On the 20 mm tilt shaft of a camera head, one part must both limit the swing to 94° each way and tell the controller where level is. The shaft has a 0.5 mm deep flat, facing the way the cameras look. A fixed 5 mm pin stands 19 mm from the axis, behind it when the cameras are level, and 11.6° above the horizontal. An inductive sensor with 2.5 mm range on steel looks along the shaft at a spot 18.5 mm straight below the axis, from 1 mm away. Its signal must change at level, and stay on while the cameras look down. The drive can push against the stop with 4 N m. The room along the shaft is 13 mm. 100 a year.

The pin and the sensor lie at nearly the same radius, so one sector can serve both. It reaches 22 mm from the axis and spans 157°: the full circle less 94° each way and the pin's own 7.6° on each side. Its flanks meet the pin at the ends of the swing, with 4 N m/19 mm = 210 N. One flank points straight down at level, just where the sensor looks.

The hub is 29 mm across, which clears the pin by 2 mm. An M4 set screw runs in through the thick of the sector onto the shaft's flat.

It is mild steel because the sensor sees aluminium from only about 40 % of its range, which is just the 1 mm gap. Laser-cut from 8 mm plate, with the bore reamed and the thread cut in a jig; blackened against rust.

The part in FreeCAD (millimetres):

```python
"""Tilt cam, drawn as it stands when the cameras are level: x is the way they look, y is up, z runs along the shaft, and the face at z = 0 is toward the sensor. Its flanks meet the stop pin. It covers the sensor whenever the cameras look down, and one flank passes it when they are level."""

import math
import FreeCAD as App
import Part
from FreeCAD import Vector

LEAD_IN = 0.5


def polar(radius, angle):
    return Vector(radius * math.cos(math.radians(angle)), radius * math.sin(math.radians(angle)), 0)


TILT_D = 20
TILT_CAM_T = 8
TILT_CAM_R = 22
TILT_CAM_HUB = 29
TILT_STOP = 94
TILT_PIN_D = 5
TILT_PIN_R = 19
RIGHT = Vector(1, 0, 0)


def seat(d, depth, lead_in=LEAD_IN):
    """A reamed or bored through hole with a lead-in at both ends."""
    r = d / 2
    profile = Part.makePolygon([
        Vector(0, 0, 0),
        Vector(r + lead_in, 0, 0),
        Vector(r, 0, lead_in),
        Vector(r, 0, depth - lead_in),
        Vector(r + lead_in, 0, depth),
        Vector(0, 0, depth),
        Vector(0, 0, 0),
    ])
    return Part.Face(profile).revolve(Vector(0, 0, 0), Vector(0, 0, 1), 360)


def sector(radius, start, end):
    """Covers the angles from start to end, less than 180 degrees, out to that radius."""
    a, b, c = [polar(radius, angle) for angle in (start, (start + end) / 2, end)]
    return Part.Face(Part.Wire([
        Part.LineSegment(Vector(0, 0, 0), a).toShape(),
        Part.Arc(a, b, c).toShape(),
        Part.LineSegment(c, Vector(0, 0, 0)).toShape(),
    ]))


TILT_CAM_ARC = 360 - 2 * (TILT_STOP + math.degrees(math.asin(TILT_PIN_D / 2 / TILT_PIN_R)))

p = sector(TILT_CAM_R, -90, TILT_CAM_ARC - 90).extrude(Vector(0, 0, TILT_CAM_T))
p = p.fuse(Part.makeCylinder(TILT_CAM_HUB / 2, TILT_CAM_T)).removeSplitter()
p = p.cut(seat(TILT_D, TILT_CAM_T))
p = p.cut(Part.makeCylinder(4 / 2, TILT_CAM_R, Vector(0, 0, TILT_CAM_T / 2), RIGHT))

result = p.removeSplitter()
Part.show(result)
```
